In a prosthetic shin, a 34 mm tube slides into a slit aluminium neck, and this part squeezes the neck shut so that the fitter can set the tube's height and turn. From the neck's lower end, the neck is 39.95 mm across for 19 mm upward, and then flares out. Its wall is 3 mm, and its 3 mm slit faces backward. The cover leaves about 29 mm behind the tube's axis, and has two 6 mm key holes on the outer side, 22.5 mm behind the axis, 4 and 14 mm above the neck's end. Tube and neck carry 247 Nm of bending at every step, often wet. Make 200 a year.

The job is to pull evenly on a short neck, in little room. A split collar does this with a wall of only 2 mm: 44 mm outside on a 40 mm bore. It is 20 mm high. The last millimetre narrows to 35 mm, and this lip stops on the neck's end, so the collar cannot be pushed up into the flare.

Two M4 screws sit in lugs behind, in line with the key holes. At 2 Nm each pulls with about 2 / (0.2 × 0.004) = 2.5 kN. Together they load the wall with 5,000 / (2 × 20) = 125 MPa, which suits stainless 420 tempered to 28 HRC. The lugs end 26.5 mm behind the axis, inside the cover.

The collar is turned from bar, milled round its lugs from both ends, drilled, slit and then hardened.

The model, in build123d:

```python
"""Tube clamp. A collar that draws the frame's slit neck shut on the tube. Its lip stops on the neck's end.
Z points up the tube's axis from the height of the knee's axis, 240 mm above the neck's lower end; Y points backward, and X to the outer side."""

import math
from typing import NamedTuple
from build123d import *

clearances = {2: 2.4, 2.5: 2.9, 3: 3.4, 4: 4.5, 5: 5.5, 6: 6.6, 8: 9, 10: 11}
counterbores = {4: 7.5, 5: 9}
lug_w = 18
slit_w = 2
pinch_seat = 7
frame_end = -240
neck_d = 40
neck_shoulder = -211
neck_shoulder_r = 10
tube_d = 34
clamp_d, clamp_end, clamp_top, clamp_screws = 44, -241, neck_shoulder - neck_shoulder_r, (-236, -226)
clamp_screw_y, clamp_screw_d, clamp_seat, clamp_lug_w = 22.5, 4, 9.5, 21
ON = (Align.CENTER, Align.CENTER, Align.MIN)
CUT = Mode.SUBTRACT


def outline(points, radius=0):
    with BuildSketch() as sketch:
        area = sum(a[0] * b[1] - b[0] * a[1] for a, b in zip(points, [*points[1:], points[0]]))
        Polygon(*(points if area > 0 else points[::-1]), align=None)
        if radius:
            fillet(sketch.vertices(), radius)
    return sketch.sketch


def rectangle(x0, x1, y0, y1, radius=0):
    return outline([(x0, y0), (x1, y0), (x1, y1), (x0, y1)], radius)


def prism(sketch, plane, start, end, mode=Mode.ADD, taper=0):
    """Extrudes a sketch from start to end along the plane's normal."""
    return extrude(plane.offset(start) * sketch, abs(end - start), dir=plane.z_dir * math.copysign(1, end - start), taper=taper, mode=mode)


def facing(at, way):
    """A place whose Z points along way."""
    return Plane(at, z_dir=way).location


def drilled(at, way, d, depth, sink=0):
    """A flat-bottomed hole from at along way, countersunk to the diameter sink."""
    with Locations(facing(at, way)):
        Cylinder(d / 2, depth, align=ON, mode=CUT)
        if sink:
            Cone(sink / 2, d / 2, (sink - d) / 2, align=ON, mode=CUT)


class Round(NamedTuple):
    """A turned shape about Z. Points are (diameter, z), or (diameter, z, radius of the arc that ends there); bores run from their mouths; grooves are (root diameter, z, width),
    round-bottomed reliefs (root diameter, z, radius)."""
    outside: list
    bores: list = ()
    grooves: list = ()
    recesses: list = ()
    threads: list = ()
    reliefs: list = ()


def shaft(z, *steps, edge=0.4):
    """Outside points from z upward through steps (diameter, z of its end), with every outer corner chamfered."""
    points, sizes = [], [0, *(step[0] for step in steps), 0]
    for (d, end, *own), before, after in zip(steps, sizes, sizes[2:]):
        low, high = (min(own[0] if own else edge, (d - other) / 2) for other in (before, after))
        points += [(d - 2 * low, z), (d, z + low)] if low > 0 else [(d, z)]
        points += [(d, end - high), (d - 2 * high, end)] if high > 0 else [(d, end)]
        z = end
    return distinct(points)


def bore(z, *steps, edge=0.4):
    """Points of a bore from its mouth at z through steps (diameter, z of its end), each with a lead-in."""
    points, before, way = [], math.inf, math.copysign(1, steps[-1][1] - z)
    for d, end, *own in steps:
        lead = min(own[0] if own else edge, (before - d) / 2)
        points += [(d + 2 * lead, z), (d, z + way * lead), (d, end)]
        z, before = end, d
    return distinct(points)


def distinct(points):
    return [p for p, before in zip(points, [None, *points]) if before is None or math.dist(p[:2], before[:2]) > 1e-6]


def half_section(points):
    with BuildSketch(Plane.XZ) as sketch:
        with BuildLine():
            loop = distinct([(0, points[0][1]), *points, (0, points[-1][1]), (0, points[0][1])])
            for a, b in zip(loop, loop[1:]):
                ends = (a[0] / 2, a[1]), (b[0] / 2, b[1])
                RadiusArc(*ends, -b[2]) if len(b) > 2 else Line(*ends)
        make_face()
    return sketch.sketch


def lugged_ring(d, screw_y, width=lug_w, screw_d=5):
    """A ring with the two lugs of a pinch screw behind it."""
    with BuildSketch() as sketch:
        Circle(d / 2)
        add(rectangle(-width / 2, width / 2, 0, screw_y + screw_d / 2 + 2, 2))
        fillet(sketch.vertices().filter_by(lambda v: abs(math.hypot(v.X, v.Y) - d / 2) < 1e-3 and v.Y > 1), 5.5)
    return sketch.sketch


def pinch_hole(y, z, d=5, seat=pinch_seat):
    drilled((seat, y, z), (1, 0, 0), counterbores[d], 20)
    drilled((0, y, z), (1, 0, 0), clearances[d], 20)
    drilled((0, y, z), (-1, 0, 0), d, 20)


clamp_blank = 2 * clamp_screw_y + 12
clamp_round = Round(shaft(clamp_end, (clamp_blank, clamp_top), edge=0), [bore(clamp_top, (neck_d, frame_end), (tube_d + 1, clamp_end, 0), edge=0.5)])


def clamp_outline():
    return lugged_ring(clamp_d, clamp_screw_y, clamp_lug_w, clamp_screw_d)


with BuildPart() as piece:
    prism(clamp_outline(), Plane.XY, clamp_end, clamp_top)
    revolve(half_section(clamp_round.bores[0]), Axis.Z, mode=CUT)
    prism(rectangle(-slit_w / 2, slit_w / 2, 0, 40), Plane.XY, clamp_end, clamp_top, CUT)
    for z in clamp_screws:
        pinch_hole(clamp_screw_y, z, clamp_screw_d, clamp_seat)

result = piece.part
```
